In a toy's gearbox an overload clutch must let go at about 0.2 N m when a child holds a limb, and this is its half that turns with the output shaft. The shaft steps from 2.2 down to 2 mm at the datum, by a 0.1 mm chamfer that ends there, is knurled from 0.5 mm onward and ends at 11.4 mm; a loose gear wheel, with a 4.1 mm bore from 1.45 to 2.65 mm and an 11.6 mm recess facing the datum, is pressed toward it by a spring with 30 N, or 35 N as it slips, and carries eight ramps, 0.45 mm high at 40°, between radii of 4.2 and 5.5 mm. Another gear turns 0.1 mm behind the datum, a spring cap's sleeve begins at 5.6 mm, all of it is greased, and 200,000 are made a year.

This piece has three jobs: to carry the ramps, to be the loose wheel's bearing, and to hold on to a thin shaft.

A flange 11.2 mm across and 1 mm thick fits the recess and carries eight ramps that match the wheel's. With 35 N at a mean radius of 4.85 mm, their slope alone gives 35 × 4.85 × tan 40° = 142 N mm; friction should bring it to about 200, which needs a test.

A 4 mm sleeve runs on from the flange as the wheel's bearing. The hub is 5.2 mm long in all, and 4.5 mm of it grips the knurl. At 0.2 N m the shear there is 200 / (π × 2 × 4.5) = 7 MPa, which acetal stands. The shaft's step can't set the hub's place: the 1.95 mm bore's lead-in is 2.27 mm wide at the datum and lets the 2.2 mm step in, so the hub would stop only 0.14 mm too far on, and the next gear is 0.1 mm away. So it is pressed on with a hollow punch whose hole is 11.4 − 5.2 = 6.2 mm deep, which stops on the shaft's end when the flange's back is at the datum. An error in the hub's length shifts the flange by as much, so the 5.2 mm is held to ±0.05 mm, half the gap.

Acetal also slides well on itself with grease. It is moulded in one draw, gated on the flange's rim.

The model, in build123d:

```python
"""Clutch hub."""

import math
from build123d import *

PRESS_BORE = 1.95


def stepped(*steps):
    """A body turned about z from (z, diameter) pairs."""
    points = [(0, 0, steps[0][0]), *((d / 2, 0, z) for z, d in steps), (0, 0, steps[-1][0])]
    return Solid.revolve(Face(Wire.make_polygon(points)), 360, Axis.Z)


def radial_teeth(count, sections):
    """Teeth on a face, through sections (radius, (z, half width) at the root, the same at the tip)."""
    tooth = Solid.make_loft([Wire.make_polygon([(r, -w0, z0), (r, w0, z0), (r, w1, z1), (r, -w1, z1)]) for r, (z0, w0), (z1, w1) in sections], ruled=True)
    return [tooth.rotate(Axis.Z, 360 * k / count) for k in range(count)]


def bore(d, z0, z1):
    """A through hole with a lead-in at each end."""
    return stepped((z0 - 0.05, d + 0.4), (z0 + 0.2, d), (z1 - 0.2, d), (z1 + 0.05, d + 0.4))


DOGS, DOG_R, DOG_H, FLANGE_D, FLANGE_T = 8, (4.2, 5.5), 0.45, 11.2, 1
CRANK_RAMP = 40
CLUTCH_SLEEVE = 4


def dogs(root, tip, ramp):
    run = abs(tip - root) / math.tan(math.radians(ramp)) / (sum(DOG_R) / 2)
    half = 0.24 * math.tau / DOGS
    return radial_teeth(DOGS, [(r, (root, r * (half + run / 2)), (tip, r * (half - run / 2))) for r in DOG_R])


with BuildPart() as hub:
    add(stepped((0, FLANGE_D), (FLANGE_T, FLANGE_D), (FLANGE_T, CLUTCH_SLEEVE), (5.2, CLUTCH_SLEEVE - 0.08)))
    add(dogs(FLANGE_T - 0.02, FLANGE_T + DOG_H, CRANK_RAMP))
    add(bore(PRESS_BORE, 0, 5.2), mode=Mode.SUBTRACT)  # its lead-in lets the shaft's step in, so the punch sets the hub's place

result = hub.part
```
